Two posts hold a crossbar behind the load deck of a cargo robot. The bar carries a mast with a camera, and people use it as a handle. The yearly need is 10 posts.

Take the top of the sill as z = 0. The sill and the crossbar are both slotted aluminium profile, 30 x 30 with 8 mm slots; the bar's underside lies at z = 380. Each can take a screw with its head in the slot, turned through a cross hole. Brackets for the same slots will be added in the corners, and the customer will clip on cables and sensors later.

A hand pulls the mast's top to the rear with 150 N at z = 665, or the bar with 200 N at z = 395. The two posts share either pull. It works outdoors in dry weather.

The higher pull governs: 150 × 665 / 2 = 50 N m at each foot, against 40 N m from the pull on the bar. The 30 x 30 slotted profile of the neighbours has a section modulus of about 2,000 mm³, so it sees 25 MPa. That is low for 6063-T6, and the same profile gives the slots that brackets and later fittings need. A plain tube would be lighter, but each fitting would need a hole.

So the post is a length of profile sawn to 380 mm. Its 6.8 mm core suits an M8 thread, which I tap 22 mm deep at both ends. A screw from the slot of the sill and one from that of the crossbar then pull the ends tight and square. No hole crosses the post, so it keeps its full section where the bending is greatest.

The model, in CadQuery:

```python
"""Portal post, along z. The origin lies at its middle, so the sill's top is at z = -190 here and the crossbar's underside at z = 190."""

import cadquery as cq

PROFILE, PROFILE_R = 30, 2
HALF = PROFILE / 2
SLOT_W, SLOT_LIP, SLOT_ROOM, SLOT_SIDE, SLOT_DEPTH = 8.2, 2.1, 16.5, 2.7, 9
CORE_D, VOID_D, VOID_AT = 6.8, 4.2, 11.6
CORE_THREAD, CORE_TAPPED = 8, 22  # core screws: the head lies in the other profile's slot, and is turned through a hole
POST_L = 380  # the portal's posts

floor = SLOT_ROOM / 2 - (SLOT_DEPTH - SLOT_LIP - SLOT_SIDE)
side = [(HALF + 1, SLOT_W / 2), (HALF - SLOT_LIP, SLOT_W / 2), (HALF - SLOT_LIP, SLOT_ROOM / 2), (HALF - SLOT_LIP - SLOT_SIDE, SLOT_ROOM / 2), (HALF - SLOT_DEPTH, floor)]

length = POST_L
tapped = ["<Z", ">Z"]

slot = (
    cq.Workplane("XY")
    .polyline(side + [(x, -y) for x, y in reversed(side)])
    .close()
    .extrude(length / 2, both=True)
)

bar = cq.Workplane("XY").box(PROFILE, PROFILE, length).edges("|Z").fillet(PROFILE_R)
for angle in (0, 90, 180, 270):
    bar = bar.cut(slot.rotate((0, 0, 0), (0, 0, 1), angle))

bar = (
    bar.faces(">Z")
    .workplane(origin=(0, 0, 0))
    .hole(CORE_D)
    .rarray(2 * VOID_AT, 2 * VOID_AT, 2, 2)
    .hole(VOID_D)
)
for end in tapped:
    bar = bar.faces(end).workplane(origin=(0, 0, 0)).hole(CORE_THREAD, CORE_TAPPED)

result = bar
```
